On the soft foam back of a survey drone stands a rod antenna 193 mm long, screwed to a bulkhead jack with a 6.35 mm thread and 8 mm hexagons above and below, and this part must carry the jack and spread its load into the foam. Air at 20 m/s pushes the rod aft with about 0.7 N at half its height; measured from the antenna's axis, a cover catch begins 11 mm behind, a small dent in the foam ends 50 mm ahead, and the back is nearly flat for 30 mm to each side. The yearly need is 200.

The jack's nut would crush foam, so it needs a hard plate between its two hexagons. Flat ABS sheet of 2 mm, cut on a router, does that without a mould and doesn't screen the antenna. A laser would melt its edges and give off hydrogen cyanide.

The plate is 38 mm wide and 47 mm long. The catch leaves only 11 mm behind the axis, so the plate ends 10 mm behind it and runs 37 mm forward. That is also the useful direction: the wind tips the rod aft and tries to lift the front edge. The moment is 0.7 × 97 = 68 N mm, which over 47 mm pulls on the glue at the front with only 1.5 N.

The hole is 6.6 mm, an easy fit for the 6.35 mm thread. Corners of 3 mm suit a moulded recess.

CAD program (build123d, mm):

```python
"""Antenna plate: y runs aft, with the antenna's axis at x = 0, y = 59; z runs up from the plate's underside."""

from build123d import *

ANTENNA_PLATE = (38, (22, 69), (157, 159))
ANTENNA_Y = 59
CUT = Mode.SUBTRACT


def about(middle, size):
    return middle - size / 2, middle + size / 2


def block(x, y, z, mode=Mode.ADD, r=0, along="z", draft=0):
    """A pad or pocket. Each size is (from, to) or a centred width; it is extruded along one axis, with corners of radius r."""
    x, y, z = (v if isinstance(v, tuple) else about(0, v) for v in (x, y, z))
    plane, u, v, w = {"x": (Plane.YZ, y, z, x), "y": (Plane.ZX, z, x, y), "z": (Plane.XY, x, y, z)}[along]
    with BuildSketch(plane.offset(w[0])) as outline:
        with Locations((sum(u) / 2, sum(v) / 2)):
            size = abs(u[1] - u[0]), abs(v[1] - v[0])
            RectangleRounded(*size, r) if r else Rectangle(*size)
    extrude(outline.sketch, w[1] - w[0], taper=draft, mode=mode)


def rounds(places, d, span, mode=Mode.ADD, along="z"):
    """Round bosses or holes. Places are (x, y) along z, (y, z) along x and (x, z) along y."""
    plane, way = {"x": (Plane.YZ, 1), "y": (Plane.XZ, -1), "z": (Plane.XY, 1)}[along]
    with BuildSketch(plane.offset(way * span[0])) as circles:
        with Locations(*places):
            Circle(d / 2)
    extrude(circles.sketch, way * (span[1] - span[0]), mode=mode)


wide, long, (floor, top) = ANTENNA_PLATE
with BuildPart() as plate:
    block(wide, long, (0, top - floor), r=3)
    rounds([(0, ANTENNA_Y)], 6.6, (0, top - floor), CUT)  # SMA bulkhead jack

result = plate.part
```
